- Two halves together make the ring that stops a valve's stem from rising or sinking while it turns.
- Stem: stainless steel, 17.9 mm, with three grooves 3.1 mm wide and 13.9 mm at the root. Their lower edges lie at 0, 5.5 and 11 mm above the ring's seat. The grooves can be reached only from the side.
- Housing: a greased pocket 32 mm across and 14.25 mm high, between two flat brass faces.
- Thrust: 9 kN up or down, with the stem turning at 24 rpm for 13 turns at a time.
- Greased at assembly only.
- 6,000 halves a year.

The stem's shoulders are shallow, so one land would be overloaded: 9 kN on it alone is about 105 MPa. Three lands share the thrust over 258 mm², at 35 MPa, which greased brass on stainless steel bears at this slow speed.

I turn the whole ring from bar with its three lands in one chucking, so their pitch is true and all three carry. Each is 3 mm thick with a 14 mm bore. Between them the ring is recessed to 18.2 mm, clear of the shaft.

Then it is slit in two. The halves end 1.5 mm short of the middle, so a 3 mm gap stays between them and they can't jam on each other before they seat. The outside is 31.8 mm, and the pocket keeps them closed without any fastener. At 14 mm high the ring has 0.25 mm of end play. Halves from one ring stay a pair.

The part in build123d (millimetres):

```python
"""Thrust ring half."""

from build123d import *

BREAK = 0.5
BASE, TOP = [(Align.CENTER, Align.CENTER, end) for end in (Align.MIN, Align.MAX)]
POCKET_D = 32
COLLAR_D, COLLAR_BORE, COLLAR_RECESS, COLLAR_SLIT = POCKET_D - 0.2, 14, 18.2, 3
LANDS = (0, 5.5, 11)
LAND_T = 3
COLLAR_H = LANDS[-1] + LAND_T

with BuildPart() as half:
    Cylinder(COLLAR_D / 2, COLLAR_H, align=BASE)
    chamfer(half.edges().filter_by(GeomType.CIRCLE), BREAK)
    Hole(COLLAR_BORE / 2)
    with Locations(*[(0, 0, z) for z in LANDS[1:]]):
        Cylinder(COLLAR_RECESS / 2, LANDS[1] - LAND_T, align=TOP, mode=Mode.SUBTRACT)
    split(bisect_by=Plane.YZ.offset(COLLAR_SLIT / 2))

result = half.part
```
